We need the fixed half of a pivot: 120,000 a year, one at each end of a tilting cabinet flap. It sits on the inner face of a 16 mm MDF side, and an ABS hub turns on it.

With the side's face as datum, the hub runs from 10 to 18 mm. Its bore is 16.3 mm at the end nearer the side and 16.2 mm at the other; its outside is 22 mm. The flap should have about 0.5 mm of end play at each side and run without lubricant for 30,000 openings through 71°. Shoes lie beyond the hub, so keep within 23 mm of the side.

The steady load is about 200 N, across the axis. A dropped flap gives 520 N. The buyer fits the part with a screwdriver and a hammer, and it must not turn or work loose.

Acetal runs dry against ABS and moulds accurately, so journal and foot are one acetal moulding. The journal is 16 mm across, with a fine draft that follows the hub's bore and keeps about 0.3 mm of play. The foot is 9.5 mm high, which leaves the hub its 0.5 mm of end play.

Two lugs, 32 mm apart, are pressed 11 mm into 8 mm holes. They stop the bush from turning and take the shear: 520/(2 × 8 × 11) = 3 MPa on the board.

The load acts 14 mm off the side and the board bears on the lugs about 5.5 mm below its face, so a lever of 19.5 mm tries to tilt the bush. A 42 mm foot keeps the pull on the central screw down to 520 × 19.5/21 = 480 N. That screw is a 6.3 × 16 Euro screw through a 3 mm floor, with its head sunk in the hollow journal, clear of the hub.

Pockets between 2 mm ribs core out the foot, and the lugs are hollow, so no section is thick. The end is chamfered to lead the hub on.

The part in CadQuery (millimetres):

```python
"""Pivot bush. A cup on a ribbed foot; foot and floor are clamped to the side at z = 0, and the lugs stand in it."""

from math import atan2, radians, tan
import cadquery as cq

WIDTH = 510
T = 16
INSIDE = WIDTH - 2 * T
GRID = 32
DOWEL_D = 8
DOWEL_GRIP = 11
RACK_L = 442
TIGHT = 0.3
DRAFT = 1
ROOT_R = 0.6
HUB_L = 8
BUSH_D = 16
BUSH_CUP = 11
BUSH_FLOOR = 3
BUSH_LEAD = 2
END_PLAY = 0.5
FINE_DRAFT = 0.5
FLANGE_D, FLANGE_WALL, FLANGE_RIB = 42, 2.5, 2
LUGS, LUG_BORE = (-GRID / 2, GRID / 2), 4
BUSH_L = (INSIDE - RACK_L) / 2 + BUSH_LEAD
FLANGE_H = (INSIDE - RACK_L) / 2 - HUB_L - END_PLAY
EURO_D = 6.3


def tapered(d, length, draft=FINE_DRAFT):
    """What a draft leaves of a diameter."""
    return d - 2 * length * tan(radians(draft))


def spigot(hole, length):
    """It hangs from z = 0. Its lead-in starts it, and in spite of its fine draft it is tight in the board from root to tip."""
    d, lead = hole + TIGHT, 0.8
    return (
        cq.Workplane("XZ")
        .polyline([(0, 0), (0, -length), (d / 2 - lead, -length), (tapered(d, length) / 2, lead - length), (d / 2, 0)])
        .close()
        .revolve(360, (0, 0, 0), (0, 1, 0))
    )


lugs = [(x, 0) for x in LUGS]


def pockets(z):
    """Outlines of the pockets between the ribs at height z, in order around the axis."""
    inset = z * tan(radians(DRAFT))
    sketch = (
        cq.Sketch()
        .circle(FLANGE_D / 2 - FLANGE_WALL - inset)
        .circle(BUSH_D / 2 + inset, mode="s")
        .push(lugs)
        .circle(DOWEL_D / 2 + 0.5 + inset, mode="s")
        .reset()
    )
    for angle in (0, 60, 120):
        sketch = sketch.rect(FLANGE_D, FLANGE_RIB + 2 * inset, angle, mode="s")
    faces = sketch.reset().vertices().fillet(1 - inset).reset().faces().vals()
    faces = sorted(faces, key=lambda f: atan2(f.Center().y, f.Center().x))
    return [f.outerWire().moved(cq.Location(cq.Vector(0, 0, z))) for f in faces]


points = [
    (0, 0), (FLANGE_D / 2, 0), (tapered(FLANGE_D, FLANGE_H, DRAFT) / 2, FLANGE_H), (BUSH_D / 2, FLANGE_H),
    (tapered(BUSH_D, BUSH_L - FLANGE_H) / 2, BUSH_L - BUSH_LEAD), (BUSH_D / 2 - 1, BUSH_L), (BUSH_CUP / 2, BUSH_L),
    (tapered(BUSH_CUP, BUSH_L - BUSH_FLOOR) / 2, BUSH_FLOOR), (0, BUSH_FLOOR),
]
section = (
    cq.Sketch()
    .polygon(points + points[:1])
    .vertices(cq.selectors.BoxSelector((1, 1, -1), (FLANGE_D, BUSH_L - BUSH_LEAD / 2, 1)))
    .fillet(ROOT_R)
    .reset()
)
bush = cq.Workplane("XZ").placeSketch(section).revolve(360, (0, 0, 0), (0, 1, 0))

for root, top in zip(pockets(0), pockets(FLANGE_H - FLANGE_WALL)):
    bush = bush.cut(cq.Workplane(obj=cq.Solid.makeLoft([root, top], True)))

for x, y in lugs:
    bush = bush.union(spigot(DOWEL_D, DOWEL_GRIP).translate((x, y, 0)))

bores = (
    cq.Workplane("XY", origin=(0, 0, -DOWEL_GRIP))
    .pushPoints(lugs)
    .circle(LUG_BORE / 2)
    .extrude(DOWEL_GRIP + FLANGE_H - FLANGE_WALL, taper=FINE_DRAFT)
)
screw_hole = cq.Workplane("XY").circle(EURO_D / 2 + 0.1).extrude(BUSH_FLOOR)

result = bush.cut(bores).cut(screw_hole)
```
